- Before a transformer's cover is fitted, the crane has to lift its core and windings by the two steel channels that clamp the top of the core. This part is the lifting point; there are two on each channel.
- It stands on the channel's upper flange, 5 mm thick, right beside the web, and is centred 380 mm from the channel's middle.
- Along the channel it has 65 mm: from a washer at 345 mm to the channel's end at 410.
- The tank's cover later lies 118 mm above the flange.
- The shop uses the shackles that fit the 28 mm eyes on the cover.
- Core and windings weigh less than 730 kg. Two of the four points may have to bear it all: 730 x 9.81 / 2 = 3.6 kN each, upward.
- It stays in the tank, in oil at up to 100 °C.
- Make 2400 a year.

I cut a plain lug from 10 mm mild steel plate by laser and weld it to the channel. It needs no bending or machining, and it is painted.

The eye is 28 mm, to suit the shackles already in use. At 50 mm wide, the lug keeps 11 mm of steel on each side of the eye and fits the 65 mm free along the channel, with room for the weld at both ends. Beside the eye the stress is 3600 / (22 x 10) = 16 MPa, against a yield of 235.

The eye's centre is 28 mm up, which leaves 14 mm of plate between the eye and the weld. The lug is 55 mm high, so 13 mm remains over the eye, where the shackle pulls. It ends well below the cover and can stay on for the next repair. The upper corners are cut off by 10 mm.

The part in build123d (millimetres):

```python
"""Clamp lug."""

from functools import cache
from build123d import *

LUG_T = 10
LUG_EYE = 28
LUG_CORNER = 10
CLAMP_LUG_W = 50
CLAMP_LUG_H = 55
CLAMP_LUG_EYE_Z = 28


def lifting_lug(width, height, eye_z):
    with BuildPart() as lug:
        with BuildSketch(Plane.YZ) as face:
            Rectangle(width, height, align=(Align.CENTER, Align.MIN))
            chamfer(face.vertices().group_by(Axis.Y)[-1], LUG_CORNER)
            with Locations((0, eye_z)):
                Circle(LUG_EYE / 2, mode=Mode.SUBTRACT)
        extrude(amount=LUG_T / 2, both=True)
    return lug.part


@cache
def make_clamp_lug():
    return lifting_lug(CLAMP_LUG_W, CLAMP_LUG_H, CLAMP_LUG_EYE_Z)


result = make_clamp_lug()
```
